Needed: a short shaft that takes a belt's drive into a robot's wrist and hands it to a bevel gear. Positions run outward from the wrist's centre.

| Item | From–to, mm | Fit |
|---|---|---|
| bevel gear | 10.5–28 | bore 11, 4 mm key, set screw |
| shims, bore 12.1 | 28–30 | |
| ball bearing 12 × 24 × 6 | 30–36 | inner ring pressed on |
| lip seal for 12 mm | 57–60 | |
| ball bearing 12 × 24 × 6 | 60–66 | inner ring pressed on |
| belt pulley | 86.5–98.5 | bore 11, 4 mm key, set screw |

The bearings' housing stops their outer rings from moving toward each other. Peak torque is 1.3 N m, at 2,800 rpm, reversing. The belt pulls sideways with up to 130 N at 92 mm. Pressing must not load the balls. 400 arms a year, one shaft each.

Bought parts set most diameters, and stress is no worry. At the outer bearing, bending is 130 N × 29 mm / (π × 12³/32) = 22 MPa. C45 is ample; the shaft is turned and its journals ground.

The main choice is a 15 mm collar from 66 to 86.5 mm. It does three jobs:
- it stops the outer bearing's inner ring, so the shaft can't move inward;
- it spaces the pulley, which lies against its other end;
- it stands on the press's anvil, so the force goes through ring, shaft and collar and not through the balls.

That holds for the inner bearing only until its outer ring meets the housing. Nothing on the shaft stops its inner ring, and pressing further would load the balls of both bearings. So the press needs a stop that halts its sleeve 36.1 mm from the collar, 0.1 mm before the outer ring seats.

The journal is 12.01 mm, a 0.01 mm press fit, and runs as one diameter from the gear to the collar, so the seal's lip has a ground surface too. Both ends are 10.98 mm, to slide into gear and pulley. Each has a round-ended keyway for a 4 × 4 × 10 key, 2.5 mm deep, and both face the same way, so they are milled in one holding.

The model, in CadQuery:

```python
"""Cross shaft."""

import cadquery as cq

EDGE = 0.4  # chamfer on turned edges
SNUG = 0.01  # a bearing's inner ring on its journal; each outer ring slides into an H7 seat
KEY_PLAY = 0.02  # of keys, flats and keyed shaft ends

SMALL_BEARING = (12, 24, 6)
KEY_RISE = {4: 1.5, 6: 2.5, 8: 3}  # DIN 6885: how far a key stands above its shaft
PULLEY_BORE = 11
PULLEY_LENGTH = 1 + 11  # rim and teeth
BELT_Y = 86.5  # the inner edge of the wrist pulleys' teeth
CARRIER_END = 66
MITRE_BACK = 28
MITRE_TOE = 10.5
KEY_WIDTH = 4
KEY_LENGTH = 10
SHAFT_COLLAR = 15
PULLEY_END = BELT_Y + PULLEY_LENGTH
SHAFT_END, JOURNAL = PULLEY_BORE - KEY_PLAY, SMALL_BEARING[0] + SNUG
MITRE_KEY, PULLEY_KEY = (MITRE_TOE + MITRE_BACK) / 2 + 1, (BELT_Y + PULLEY_END) / 2
KEY_FLOOR = PULLEY_BORE / 2 + KEY_RISE[KEY_WIDTH] - KEY_WIDTH

start = MITRE_TOE + 1
shoulder = MITRE_BACK + 0.5
end_r, journal_r, collar_r = SHAFT_END / 2, JOURNAL / 2, SHAFT_COLLAR / 2
shoulder_edge = 0.4 * (journal_r - end_r)  # the low shoulder has room for a small chamfer only

shaft = (
    cq.Workplane("XZ")
    .polyline([
        (0, start),
        (end_r - EDGE, start),
        (end_r, start + EDGE),
        (end_r, shoulder),
        (journal_r - shoulder_edge, shoulder),
        (journal_r, shoulder + shoulder_edge),
        (journal_r, CARRIER_END),
        (collar_r - EDGE, CARRIER_END),
        (collar_r, CARRIER_END + EDGE),
        (collar_r, BELT_Y - EDGE),
        (collar_r - EDGE, BELT_Y),
        (end_r, BELT_Y),
        (end_r, PULLEY_END - EDGE),
        (end_r - EDGE, PULLEY_END),
        (0, PULLEY_END),
    ])
    .close()
    .revolve(360, (0, 0), (0, 1))
)

# round-ended keys that lie along the shaft
keys = (
    cq.Workplane("YZ", origin=(KEY_FLOOR, 0, 0))
    .pushPoints([(0, MITRE_KEY), (0, PULLEY_KEY)])
    .slot2D(KEY_LENGTH, KEY_WIDTH, 90)
    .extrude(4)
)

result = shaft.cut(keys)
```
